- Cover of a delivery robot's base, and its contact bumper on all sides. Datum: floor under the drive axle's middle; x right, y aft, mm.
- Outline shared with the cabinet: 430 × 510, front radius 330, corners 140 front and 70 rear.
- Sits on four rubber mounts, M4 nuts at z 198: (±125, −50), (±152, 95).
- Needs 2.5 play round 35 mm posts at (±186, −103) and (±186, 168), which widen to 42 above z 232; a 50 mm lidar at (0, −172); a 28 mm duct at (0, 231); and a tail hatch 271 wide, z 68.5 to 221.5.
- Switch tips at z 59: (±67.6, −243.2), (±210.3, 120), (0, 250.3); each trips when pressed in by 0.5.
- The lidar looks over it, up to z 260.
- Flush 2 mm lenses at the corners and a camera window in front; 2 mm silver trim.
- Crosses 10 mm sills; 1 in 12 ramps, front wheels 116 behind the nose.
- Spills possible; 1,000 yearly.

A bumper that works all round is simplest as one stiff skin, so the shell is a single ABS moulding. It is drawn upright with 0.6° draft; slides form the light seats, the camera window and the tail opening.

The skirt must come in 0.7 + 0.5 = 1.2 mm to trip a switch. Flush with the cabinet it would fail against anything upright that is taller than the base, such as a wall, a door or a leg: the cabinet would touch at the same moment and hold it off. So the skirt stands 6 mm proud right round, which leaves 4.8 for the skin's tilt and flex. This bumper ends at z 50, below the switch tips and the front lights. Its wall steps out inside as well as outside, so it stays 3.5 mm thick and needs no slide. The footprint grows to 442 × 522, and the charging dock's designer is asked for contacts that reach 6 mm further, over the bumper, to the bars on the tail hatch.

The wall is 3.5 mm because the lens rebates take 2 mm and must leave a ledge of 1.5. The trim's rebate is 1.5 deep.

Four screw wells reach down from the top to the rubber mounts. The holes for lidar and duct are 5 mm larger than what passes through them. The post holes are 43 mm, which leaves 4 mm round the necks, and the wider posts above nearly cover them. A 4 mm collar round the duct hole turns spills away. The lidar's hole has the same collar, since a spill on the top could otherwise run through its 2.5 mm gap onto the electronics below; 26 mm of the lidar still stand above it.

The skirt ends 14 mm above the floor. That clears a 10 mm sill, and the foot of a ramp, which rises (116 + 6) / 12 = 10.2 mm under the front of the bumper.

CAD program (CadQuery, mm):

```python
"""Base shell."""

from math import asin, cos, degrees, radians, sin, tan
import cadquery as cq

SIDES = (1, -1)
CLEAR = {3: 3.4, 3.5: 3.9, 4: 4.5, 5: 5.5, 6: 6.6, 8: 9}  # clearance holes by screw size
LENGTH, WIDTH = 510, 430
BOW_R, NOSE_R, TAIL_R = 330, 140, 70
SIDE_X, END_Y = WIDTH / 2, LENGTH / 2
BOW_Y, NOSE_X = BOW_R - END_Y, SIDE_X - NOSE_R
BOW_ANGLE = degrees(asin(NOSE_X / (BOW_R - NOSE_R)))
NOSE_Y = BOW_Y - (BOW_R - NOSE_R) * cos(radians(BOW_ANGLE))
TAIL_X, TAIL_Y = SIDE_X - TAIL_R, END_Y - TAIL_R
FAR = 300  # reaches past every cover
WALL = 3
THICK_WALL = 3.5
DRAFT = 0.6  # upright walls lean by this, the base shell's too
WELL_D, WELL_WALL = 11, 2.5  # wells that sink the screws of a cover
TRIM_W = 26
TRIM_SUNK = 1.5
ROOT_R = 0.8
LENS_T = 2
LENS_LEDGE = 1.5
SKIRT_Z, BASE_TOP, BASE_EDGE_R = 14, 230, 2
BASE_CORNER_R = 1  # inside that edge, and at the bumper's step; a larger one would thicken the corner and sink
BUMP_PLAY = 2.5
BUMPER_OUT, BUMPER_TOP = 6, 50  # up to this height the skirt stands out past the cabinet, so that a wall meets it first
BOBBIN = (15, 15)
U_Y, U_Z, U_R = -127, 88, 60  # outer edge of the silver U
SCOOP_DEPTH, SCOOP_R, SCOOP_EDGE_R = 14, 14, 8  # the sunken front, its blend into the U, and its soft top edge
FRONT_LIGHT = dict(heading=55, ends=((0, 110), (90, -100)), z=62, height=11, sunk=0)  # ends: the heading of each, and its place across that
REAR_LIGHT = dict(heading=90, ends=((90, 162), (90, 234)), z=203, height=14, sunk=0)
BASE_WINDOW = dict(heading=0, ends=((0, -44), (0, 44)), z=140, height=21, sunk=SCOOP_DEPTH)
SHELL_SCREWS = [(s * x, y) for s in SIDES for x, y in ((125, -50), (152, 95))]
DUCT_Y, DUCT_D = 231, 28  # harness duct across the waist
BAY_X, BAY_Z, COLLAR_H = 138, (66, 224), 8  # opening in the tail for battery and service tray, and twice the height of the collars that keep spills out of the holes for duct and lidar
HATCH_Y = 250
BASE_DECK_Z = 180
BASE_DECK_T = 3
BASE_DECK_TOP = BASE_DECK_Z + BASE_DECK_T
POST_D, POSTS = 42, [(s * 186, y) for y in (-103, 168) for s in SIDES]
LIDAR_Y = -172
LIDAR_D = 50


def polar(r, angle):
    return cq.Vector(r * cos(radians(angle)), r * sin(radians(angle)), 0)


def facing(heading, z=0):
    """An upright plane that looks outward, turned by heading from straight ahead toward the right."""
    return cq.Workplane(cq.Plane(origin=(0, 0, z), xDir=polar(1, heading), normal=polar(1, heading - 90)))


def center_arc(x, y, r, start, end):
    """An arc about an exact centre, between two angles."""
    return cq.Edge.makeCircle(r, cq.Vector(x, y, 0), cq.Vector(0, 0, 1), start, end)


def plan(inset=0):
    """The footprint, moved inward by inset."""
    x, y = SIDE_X - inset, END_Y - inset
    return (
        cq.Sketch()
        .edge(center_arc(0, BOW_Y, BOW_R - inset, 270 - BOW_ANGLE, 270 + BOW_ANGLE))
        .edge(center_arc(NOSE_X, NOSE_Y, NOSE_R - inset, 270 + BOW_ANGLE, 360))
        .segment((x, NOSE_Y), (x, TAIL_Y))
        .edge(center_arc(TAIL_X, TAIL_Y, TAIL_R - inset, 0, 90))
        .segment((TAIL_X, y), (-TAIL_X, y))
        .edge(center_arc(-TAIL_X, TAIL_Y, TAIL_R - inset, 90, 180))
        .segment((-x, TAIL_Y), (-x, NOSE_Y))
        .edge(center_arc(-NOSE_X, NOSE_Y, NOSE_R - inset, 180, 270 - BOW_ANGLE))
        .assemble()
    )


def skin(inset, z0, z1, draft=0):
    """The body between two heights; with draft it narrows upward."""
    return cq.Workplane("XY", origin=(0, 0, z0)).placeSketch(plan(inset)).extrude(z1 - z0, taper=draft)


def peg(at, d, length, draft=0):
    """A round body that starts at diameter d and widens by draft."""
    if not draft:
        solid = cq.Solid.makeCylinder(d / 2, length, cq.Vector(*at))
    else:
        solid = cq.Solid.makeCone(d / 2, d / 2 + length * tan(radians(draft)), length, cq.Vector(*at))
    return cq.Workplane(obj=solid)


def cup(at, depth):
    """The outside of a screw well whose floor bears on a rubber mount at 'at'."""
    return peg(at, WELL_D + 2 * WELL_WALL, depth, 1)


def well(at, depth, screw):
    """The hollow of a screw well, with the hole through its floor."""
    x, y, z = at
    return peg((x, y, z + WALL), WELL_D, depth, 1).union(peg(at, CLEAR[screw], WALL))


def rims(part, centres):
    """The round edges of a part that have these centres."""
    return part.edges("%CIRCLE").filter(
        lambda edge: any((edge.arcCenter() - cq.Vector(*at)).Length < 0.01 for at in centres)
    )


def base_inset(z):
    """How far the drafted base shell lies inside the footprint at a height."""
    return (z - SKIRT_Z) * tan(radians(DRAFT))


def base_skin(inset, top=BASE_TOP + 10):
    return skin(inset, SKIRT_Z, top, DRAFT)


def u_field(inset):
    """The front of the base inside the silver U's outer edge, shrunk by inset; it opens upward by the draft."""
    y, z = U_Y - inset, U_Z + inset
    outline = (
        cq.Sketch()
        .polygon([(-FAR, z), (y, z), (y + (FAR - z) * tan(radians(DRAFT)), FAR), (-FAR, FAR), (-FAR, z)])
        .vertices(cq.NearestToPointSelector((y, z, 0)))
        .fillet(U_R - inset)
        .reset()
    )
    return cq.Workplane("YZ", origin=(-FAR, 0, 0)).placeSketch(outline).extrude(2 * FAR)


def scoop(wall):
    """What is sunk out of the base's front inside the U."""
    part = u_field(TRIM_W - wall).cut(base_skin(SCOOP_DEPTH + wall, FAR + 10))
    edges = [edge for face in part.faces("%CONE").vals() for edge in face.Edges()]
    border = [e for e in edges if e.Center().z < FAR - 1 and sum(e.isSame(other) for other in edges) == 1]
    return part.newObject(border).fillet(SCOOP_R + wall)


def base_body(wall):
    """The base shell's outside, or with a wall the room in it."""
    part = base_skin(wall, BASE_TOP - wall).cut(scoop(wall))
    part = (
        part.faces(">Z").edges()
        .filter(lambda e: e.Center().y < U_Y - TRIM_W + wall + 2)
        .fillet(SCOOP_EDGE_R - wall)
    )
    part = (
        part.faces(">Z").edges()
        .filter(lambda e: e.Center().y > U_Y - TRIM_W / 2)
        .fillet(BASE_CORNER_R if wall else BASE_EDGE_R)
    )
    part = part.union(base_skin(wall - BUMPER_OUT, BUMPER_TOP - wall))  # the bumper
    return (
        part.faces("|Z")
        .filter(lambda f: SKIRT_Z + 1 < f.Center().z < BUMPER_TOP + 1)
        .edges()
        .fillet(BASE_CORNER_R)
    )


def lens_prism(lens, inset=0):
    """The round-ended outline of a lens, drawn outward through the shell."""
    first, second = [
        facing(heading, lens["z"])
        .workplane(offset=60)
        .center(across_it + s * FAR, 0)
        .slot2D(2 * (FAR - inset), lens["height"] - 2 * inset)
        .extrude(FAR)
        for (heading, across_it), s in zip(lens["ends"], SIDES)
    ]
    return first.intersect(second)


def lens_layer(lens, inner, inset):
    """The part of a lens outline that lies outward of a depth under the shell's face."""
    face, z = base_inset(lens["z"]) + lens["sunk"], lens["z"]
    return lens_prism(lens, inset).cut(skin(face + inner, z - 20, z + 20))


def lens_seat(lens):
    """The rebate for a lens, and the opening behind it."""
    return lens_layer(lens, LENS_T, 0).union(lens_layer(lens, THICK_WALL + 1, LENS_LEDGE))


def bay_opening():
    """The opening in the tail that the hatch shuts, drawn outward through the shell."""
    outline = cq.Sketch().rect(2 * BAY_X, BAY_Z[1] - BAY_Z[0]).vertices().fillet(3).reset()
    return (
        facing(180, sum(BAY_Z) / 2)
        .workplane(offset=HATCH_Y - WALL)
        .placeSketch(outline)
        .extrude(60, taper=-1)
    )


SHELL_SEAT, DUCT_HOLE, LIDAR_HOLE = BASE_DECK_TOP + BOBBIN[1], DUCT_D + 2 * BUMP_PLAY, LIDAR_D + 2 * BUMP_PLAY


def base_top_holes():
    """Holes in the top of the base shell for posts, lidar and duct, and its screw wells."""
    under = BASE_TOP - THICK_WALL
    holes = [(x, y, POST_D + 1) for x, y in POSTS] + [(0, LIDAR_Y, LIDAR_HOLE), (0, DUCT_Y, DUCT_HOLE)]
    return [peg((x, y, under), d, 20, 1) for x, y, d in holes] + [well((x, y, SHELL_SEAT), 35, 4) for x, y in SHELL_SCREWS]


def base_cups():
    return [cup((x, y, SHELL_SEAT), BASE_TOP - SHELL_SEAT - 1) for x, y in SHELL_SCREWS]


rebate = u_field(0).cut(base_skin(TRIM_SUNK))
part = base_body(0).cut(base_body(THICK_WALL)).cut(rebate.add(bay_opening()))
collars = [peg((0, y, BASE_TOP), d + 4.5, COLLAR_H / 2, -1) for y, d in ((LIDAR_Y, LIDAR_HOLE), (DUCT_Y, DUCT_HOLE))]
for piece in base_cups() + collars:
    part = part.union(piece)
part = rims(part, [(x, y, BASE_TOP - THICK_WALL) for x, y in SHELL_SCREWS]).fillet(ROOT_R)
for hole in base_top_holes():
    part = part.cut(hole)
for light in (FRONT_LIGHT, REAR_LIGHT):
    seat = lens_seat(light)
    part = part.cut(seat).cut(seat.mirror("YZ"))
part = part.cut(lens_seat(BASE_WINDOW))

result = part
```
